This cross member joins the two front wheel stands of a small rail-mounted robot and carries the front of its equipment deck. Positions are from the middle of its length, heights from its underside.

- Wheel stands, 25 mm square, bear from below at ±180 mm. Two M4 screws pass down into each, 7.8 mm either side of its middle.
- The deck's 2 mm plate lies on top, at 20 mm height.
- Three 15 mm stringers run underneath at −43, 10 and 63 mm. One M4 bolt at each clamps plate, cross member and stringer.
- Two 20 mm posts stand on top at ±107 mm. Each is held by a flat strap on the front face, with 3.3 mm holes 5 mm to its right at 5 mm height and 5 mm to its left at 15 mm height.
- Load: 120 N down at the 10 mm bolt.
- Five a year, in damp air under glass.

The deck and the stands leave exactly 20 mm of height, so a 20 × 20 × 1.5 mm tube in 6063-T6 fills the gap. It is sawn to 400 mm, which covers both stands with 7.5 mm over, then drilled in a jig and anodised.

Seven M4 screws cross it from top to bottom. Tightened on bare 1.5 mm walls they would squash the tube. Each therefore gets a 6.1 mm hole in the top wall, through which a sleeve drops to stand on the inside of the bottom wall. The bottom hole is only 4.5 mm, so the sleeve cannot fall through.

The straps need only four 3.3 mm rivet holes in the front wall, staggered in height.

A plain tube could be neither screwed nor riveted in place: none of the seven screws and four rivets would pass. The program therefore draws, and the jig guides:

- 6.1 mm in the top wall and 4.5 mm in the bottom wall, midway between front and back, at −187.8, −172.2, −43, 10, 63, 172.2 and 187.8 mm;
- 3.3 mm in the front wall at −102 and 112 mm, 5 mm high, and at −112 and 102 mm, 15 mm high.

At the middle bolt, 120 N between stands 360 mm apart gives 10.8 N m. With the holes taken off, the section has about 490 mm³ left, so the stress is 22 MPa, far below the yield of 170.

CAD program (build123d, mm):

```python
"""Front deck tube. x runs from its left end, 200 mm left of the brief's datum; z is up from the middle of its section, 10 mm above its underside; the front is toward -y."""

from collections import defaultdict, namedtuple
from build123d import *

X, Y, Z = Vector(1, 0, 0), Vector(0, 1, 0), Vector(0, 0, 1)
V = Vector
TUBE, WALL = 20, 1.5
HALF = TUBE / 2
PITCH = {3: 0.5, 4: 0.7, 5: 0.8, 6: 1, 8: 1.25, 10: 1.25}  # M10 is fine
BASE_Z = 114
BASE_UNDER = BASE_Z - HALF
WINDOW = 16
DECK_Z = 152
DECK_W = 400
STAND = 25
STAND_L = DECK_Z - HALF - BASE_UNDER
SILL_X, WHEEL_SCREWS = 180, 7.8  # wheel stands, and their screws from each one's middle
STRINGER_X = (-43, 10, 63)
CARRIER_X, LAP = 107, 5  # posts on top; their rivets stand this far off the middle lines of post and tube
SLEEVE_HOLE, SCREW_HOLE, RIVET_HOLE = 6.1, 4.5, 3.3
Bore = namedtuple("Bore", "at way d depth thread blind sink")
PLACES, BODY_OF, HOLES = {}, {}, defaultdict(list)


def frame(origin, z=Z, x=None):
    z = V(z)
    if x is None:
        x = X if abs(z.X) < 1e-6 else Y
    return Location(Plane(origin, x_dir=x, z_dir=z))


HOLES["Deck stand"] = [Bore(V(STAND_L / 2, 0, 0) - way * STAND / 2, way, WINDOW, STAND, False, False, 0) for way in (Y, Z)]
SCREW_X = [*STRINGER_X, *(s * SILL_X + k * WHEEL_SCREWS for s in (-1, 1) for k in (-1, 1))]
HOLES["Front deck tube"] = [
    # the sleeves drop in through the top wall and stand on the bottom one
    *(Bore(V(DECK_W / 2 + x, 0, s * HALF), Z * -s, d, WALL, False, False, 0) for x in SCREW_X for s, d in ((1, SLEEVE_HOLE), (-1, SCREW_HOLE))),
    # the straps' rivets, in the front wall only
    *(Bore(V(DECK_W / 2 + s * CARRIER_X + k * LAP, -HALF, -k * LAP), Y, RIVET_HOLE, WALL, False, False, 0) for s in (-1, 1) for k in (-1, 1)),
]
CUT = Mode.SUBTRACT


def drilled(piece):
    """Cuts the holes that HOLES lists for the piece."""
    tools = []
    for hole in HOLES[piece]:
        mouth = Plane(frame(hole.at, hole.way))
        tools.append(Solid.make_cylinder(hole.d / 2, hole.depth, mouth))
        if hole.blind:
            tools.append(Solid.make_cylinder((hole.d - PITCH[hole.d]) / 2, 3 * PITCH[hole.d], mouth.offset(hole.depth)))
        if hole.sink:
            tools.append(Solid.make_cone(hole.sink / 2, 1, hole.sink / 2 - 1, mouth))
    add(tools, mode=CUT)


piece = "Front deck tube"
length = DECK_W
w = TUBE
h = TUBE

with BuildPart() as tube:
    with BuildSketch(Plane.YZ):
        Rectangle(w, h)
        Rectangle(w - 2 * WALL, h - 2 * WALL, mode=CUT)
    extrude(amount=length)
    drilled(piece)

result = tube.part
```
